On one side of a slide's carriage, two track rollers must be set against their guide rod at assembly, by up to 0.4 mm either way, and then stay put; that takes 4,000 studs a year. Upwards from the roller's lower face, the roller's inner ring (8 mm bore, 12 mm outside) fills 0 to 11 mm, the aluminium carriage with a 6 H7 hole 11 to 17.8 mm, and an M5 nut with its 1 mm washer sits in a well that opens at 24 mm, while an M3 set screw presses from the side at 15.2 mm. The rod lies 14 mm from the roller's axis at mid-height and pushes with up to 147 N radially and 85 N axially; below the roller only 2 mm are free to the carriage's underside, but a key can reach in from there.

Turning on two centres gives the adjustment: head and journal lie 0.5 mm off the axis of shank and thread, so turning the stud in its hole shifts the roller. C45 is ample. When the carriage is lifted or tilted, the rod pushes the roller down, and the two loads add at the shank's root: 14 × 85 + 5.5 × 147 = 2,000 N mm, which is 94 MPa on a 6 mm section before any preload.

The journal is 10.7 mm long in an 11 mm ring. The nut therefore clamps the ring between head and carriage, and the journal never bottoms first. The shank ends at 17 mm, below the washer's seat at 17.8, so the nut bears on the carriage. The set screw meets plain shank, not thread.

The head is 1.8 mm thick and stays inside the 2 mm below the roller. A hexagon socket for a 4 mm key runs up through it into the journal, so the stud can be turned from below while the nut is tightened from above.

The model, in CadQuery:

```python
"""Eccentric stud."""

import math

import cadquery as cq

PITCH = {3: 0.5, 4: 0.7, 5: 0.8, 6: 1.0}
EDGE = 0.3
ROD_Z = 39
CAR_TOP = 57.5
ROLLER_BORE = 8
ROLLER_W = 11
ROLLER_Z = ROD_Z - ROLLER_W / 2
STUD_SUNK = 0.4
STUD_L = CAR_TOP - ROLLER_Z - STUD_SUNK
STUD_HEAD_D, STUD_HEAD_H, JOURNAL_L = 11.5, 1.8, 10.7
SHANK_D, SHANK_L, SHANK_EDGE, ECCENTRIC = 6, 17, 0.25, 0.5
SHANK_PLAY, JOURNAL_PLAY = 0.02, 0.04  # before plating; the plated shank keeps 0.004 to 0.028 between the limits
SOCKET_AF, SOCKET_DEEP, SOCKET_PILOT, SOCKET_DRILLED = 4.05, 3.5, 4.1, 4.5  # takes a 4 mm key to ISO 2936 once plated

size = 5
offset = ECCENTRIC

shank = cq.Workplane("XY").circle((SHANK_D - SHANK_PLAY) / 2).extrude(SHANK_L)
if size < SHANK_D:
    shank = shank.faces(">Z").edges().chamfer(SHANK_EDGE)

thread = (
    cq.Workplane("XY")
    .circle(min(size, SHANK_D - SHANK_PLAY) / 2)
    .extrude(STUD_L)
    .faces(">Z").edges().chamfer(0.6 * PITCH[size])
)

journal = (
    cq.Workplane("XY", origin=(offset, 0, 0))
    .circle((ROLLER_BORE - JOURNAL_PLAY) / 2)
    .extrude(JOURNAL_L)
    .faces(">Z").edges().chamfer(EDGE)
)

underside = cq.Workplane("XY", origin=(offset, 0, -STUD_HEAD_H))
head = (
    underside
    .circle(STUD_HEAD_D / 2)
    .extrude(STUD_HEAD_H)
    .faces("<Z").edges().chamfer(EDGE)
)

pilot = (
    cq.Workplane("XY", origin=(offset, 0, -STUD_HEAD_H))
    .circle(SOCKET_PILOT / 2)
    .extrude(SOCKET_DRILLED)
)
socket = (
    cq.Workplane("XY", origin=(offset, 0, -STUD_HEAD_H))
    .polygon(6, SOCKET_AF / math.cos(math.pi / 6))
    .extrude(SOCKET_DEEP)
)

result = head.union(journal).union(shank).union(thread).cut(pilot).cut(socket)
```
